- First contact at the upper end of a robot's lifting travel: it keeps a steel collar from striking a steel sleeve.
- The collar rises with a Ø25 shaft. Its top face is flat from Ø27.2 to Ø43.
- The sleeve above it has a flat end from Ø28 to Ø39.9. Behind the sleeve, a separate spring element takes the energy.
- Ordinary overruns are slow touches. In a full-speed crash, up to 16 kN passes through.
- The part travels with the collar and must not drop off or rub on the sleeve's guide.
- 3 mm of the travel is reserved for it.
- It hangs outside the housing: dust, splashes and a film of grease from the shaft.
- 300 a year.

The energy is taken elsewhere, so this part only has to soften and quiet the touch. A flat washer does that. NBR stands the shaft's grease, and the ring is laser cut from 3 mm sheet, the height reserved for it.

Its outside diameter of 43 mm matches the collar's flat, to which it is glued, and covers the sleeve's whole end. The bore of 25.6 mm clears the shaft by 0.3 mm.

The weak point is the full-speed crash. The sleeve's end offers π/4 × (39.9² - 28²) = 635 mm², so 16 kN presses the rubber with 25 MPa, and it will be squeezed very thin. I accept that for a rare event: the washer is replaced afterwards, and how it survives is to be tested.

The model, in CadQuery:

```python
"""Buffer."""

import cadquery as cq

BUFFER = (43, 25.6, 3)


def tube(outside, bore, length):
    return cq.Workplane("XY").circle(outside / 2).circle(bore / 2).extrude(length)


result = tube(*BUFFER)
```
